The speed knob of a ceiling fan unit needs a dial plate round it that shows its four positions: off and three speeds, 90° apart. The plate lies on a flat sheet-metal cover over a 230 V switch. Measure from the knob's axis and the cover's upper face.

The knob is 27 mm across, and its underside is 10 mm up. Beneath it a hexagon nut, 12 mm across flats, holds the switch to the cover. A socket must reach this nut with the knob off and your part in place. The cover has two 2.8 mm holes, 30.15 mm to either side of the axis, for 2.2 mm screws that enter from below and stand 5.5 mm above the cover. No screw may show on the front. Stay within 50 mm to either side, where other screw heads begin.

Room air reaches 40 °C. 3,000 a year.

A hollow plate with hidden screw bosses and marks in its face comes finished from one small mould. It is moulded in PC V0, a flame-retardant grade, because it sits over a mains switch.

The plate is 86 mm square, which leaves 7 mm to the neighbouring screw heads. Its height of 9 mm leaves 1 mm under the knob. A 20 mm hole in the middle gives a socket about 3 mm of wall round the nut's 13.9 mm corners, and the 27 mm knob hides it.

Face and sides are 2.2 mm thick, so they cool evenly, and the sides have 2° of draft to leave the mould. Two 5 mm bosses stand over the cover's holes. Their bores narrow from 2.0 to 1.8 mm, so the 2.2 mm screws cut their own thread. 

Four marks, 4 mm long and 0.3 mm deep, start 2 mm outside the knob, where it cannot cover them. Marks alone, all alike, would not tell off from the three speeds, and someone could take a running fan for one switched off. So each mark has a figure: 0 for off, and 1, 2 and 3 for low, middle and high. The switch turns clockwise from off, at -y, to high, middle and low, so the figures run 0, 3, 2, 1 that way round. They are 5 mm high, 3 mm wide and 0.3 mm deep, centred 24 mm from the axis. They are drawn in 1 mm squares, so their shape does not hang on a computer's fonts.

CAD program (build123d, mm):

```python
"""Face plate."""

from build123d import *

FACE, FACE_H, FACE_WALL, FACE_PITCH = 86, 9, 2.2, 60.3  # wall plate of the 86 type
KNOB_D = 27
NUT_HOLE = 20  # in the plate, under the knob: takes a socket for the switch's nut
TICK = (0.8, 4, 0.3)  # the marks of the knob's four positions
FIGURE_R = 24  # from the axis to the middle of each figure
FIGURES = {  # by their side of the knob, in 1 mm squares; the switch turns clockwise from off to high, middle and low
    (0, -1): "### #.# #.# #.# ###",  # 0, off
    (-1, 0): "### ..# ### ..# ###",  # 3, high
    (0, 1): "### ..# ### #.. ###",  # 2, middle
    (1, 0): ".#. ##. .#. .#. ###"}  # 1, low
UP = (Align.CENTER, Align.CENTER, Align.MIN)
DOWN = (Align.CENTER, Align.CENTER, Align.MAX)


def face_plate_body():
    with BuildPart() as body:
        with BuildSketch():
            RectangleRounded(FACE, FACE, 4)
        extrude(amount=FACE_H, taper=2)
        fillet(body.edges().group_by(Axis.Z)[-1], 2)
        with PolarLocations(0, 4), Locations((0, KNOB_D / 2 + TICK[1], FACE_H)):
            Box(*TICK, align=DOWN, mode=Mode.SUBTRACT)
        with Locations(*[(FIGURE_R * x + column - 1, FIGURE_R * y + 2 - row, FACE_H) for (x, y), rows in FIGURES.items()
                         for row, squares in enumerate(rows.split()) for column, square in enumerate(squares) if square == "#"]):
            Box(1, 1, TICK[2], align=DOWN, mode=Mode.SUBTRACT)
    return body.part


inside, bosses = FACE_H - FACE_WALL, GridLocations(FACE_PITCH, 0, 2, 1).locations
with BuildPart() as plate:
    add(face_plate_body())
    with BuildSketch():
        RectangleRounded(FACE - 2 * FACE_WALL, FACE - 2 * FACE_WALL, 2)
    extrude(amount=inside, taper=2, mode=Mode.SUBTRACT)
    with Locations(*bosses):  # screwed from inside the box
        Cone(2.5, 2.6, inside, align=UP)
        Cone(1, 0.9, inside, align=UP, mode=Mode.SUBTRACT)
    Hole(NUT_HOLE / 2)

result = plate.part
```
